Self-adhesive abrasive sheets, 230 mm across, stick to this part, which turns on a sander's motor shaft at 2,850 rpm. All depths count from its sanding face.

The 17 mm shaft ends 7.5 mm deep; its 5 × 5 × 22 mm key is centred 21.5 mm deep. An M6 screw in the shaft's end pulls the part against a steel spacer, 20 mm inside and 26 mm outside, at 36 mm depth. Screw head and washers are 22 mm across and 6 mm high, and must stay under the abrasive.

A guard leaves a room 239 mm across, and 17.5 mm deep outside a radius of 64 mm. The motor gives 2.5 N·m, 5.5 N·m at its peak. Users press with 60 N, 73 mm off the axis. Suction takes the dust away below the disc. We need 3,000 a year.

The rim runs at π × 0.23 × 47.5 = 34 m/s, so the disc must be true and balanced. Strength is no problem for die-cast A380: even a free ring would see only 2,700 × 34² = 3 MPa. The hub is turned first and then holds the disc while face, rim and bore are turned true to each other. Broaching the keyway and balancing follow.

A rim 10 mm deep and six ribs stiffen the 5 mm web against a push off the axis. The ribs taper from 17 mm depth at the hub to 9 mm at the rim, and fan the dust outward.

The 28 mm hub covers the spacer's end. At peak torque the key presses with 5.5 / 0.0085 = 650 N on about 2 × 17 mm of its flank, or 19 MPa. A well 23 mm across and 6.5 mm deep sinks the screw 0.5 mm below the abrasive.

CAD program (CadQuery, mm):

```python
"""Backing disc."""

import cadquery as cq

DRAFT_RIB = 2
STUB_D = 17
KEY = 5
KEY_HUB = 2.3
LEAD_IN = 0.5
DISC_D = 230
DISC_RIM = 10
DISC_RIB_W = 4
DISC_WEB, DISC_RIBS, DISC_RIB_H, DISC_HUB_D, DISC_HUB_L, DISC_WELL = 5, 6, 17, 28, 36, (23, 6.5)  # well: across, deep


def turned(profile):
    """The solid that a profile (x, radius) sweeps about the x axis."""
    return cq.Workplane("XY").placeSketch(profile).revolve(360, (0, 0, 0), (1, 0, 0))


def keyway():
    """The keyway of a keyed hub 17 to DIN 6885."""
    return (
        cq.Workplane("YZ")
        .rect(KEY, STUB_D / 2 + KEY_HUB, centered=(True, False))
        .extrude(DISC_HUB_L)
    )


def disc_casting():
    """The backing disc before it is bored."""
    r, hub = DISC_D / 2, DISC_HUB_D / 2
    profile = (
        cq.Sketch()
        .polygon([
            (0, 0), (0, r), (DISC_RIM, r), (DISC_RIM, r - 4), (DISC_WEB, r - 4.5), (DISC_WEB, hub + 2),
            (DISC_RIB_H + 1, hub + 1), (DISC_RIB_H + 1, hub), (DISC_HUB_L, hub), (DISC_HUB_L, 0), (0, 0),
        ])
        .vertices(cq.selectors.NearestToPointSelector((DISC_WEB, r - 4.5, 0)))
        .fillet(1.5)
        .reset()
        .vertices(cq.selectors.NearestToPointSelector((DISC_WEB, hub + 2, 0)))
        .fillet(2)
        .reset()
    )
    disc = turned(profile)

    # ribs that also fan the dust outward
    envelope = turned(
        cq.Sketch().polygon([(0, 0), (0, r), (DISC_RIM - 1, r), (DISC_RIB_H, hub), (DISC_RIB_H, 0), (0, 0)])
    )
    rib = (
        cq.Workplane("YZ", origin=(DISC_WEB, 0, 0))
        .rect(DISC_RIB_W, r - 2, centered=(True, False))
        .extrude(DISC_RIB_H, taper=DRAFT_RIB)
        .intersect(envelope)
    )
    for k in range(DISC_RIBS):
        disc = disc.union(rib.rotate((0, 0, 0), (1, 0, 0), 360 / DISC_RIBS * k))

    # the long straight edges where the ribs stand on the web
    return (
        disc.edges()
        .filter(lambda e: e.geomType() == "LINE" and abs(e.Center().x - DISC_WEB) < 0.01 and e.Length() > r / 2)
        .fillet(1)
    )


well, floor, bore = DISC_WELL[0] / 2, DISC_WELL[1], STUB_D / 2
bored = turned(
    cq.Sketch().polygon([
        (0, 0), (0, well), (floor, well), (floor, bore), (DISC_HUB_L - LEAD_IN, bore),
        (DISC_HUB_L, bore + LEAD_IN), (DISC_HUB_L, 0), (0, 0),
    ])
)

result = disc_casting().cut(bored).cut(keyway())
```
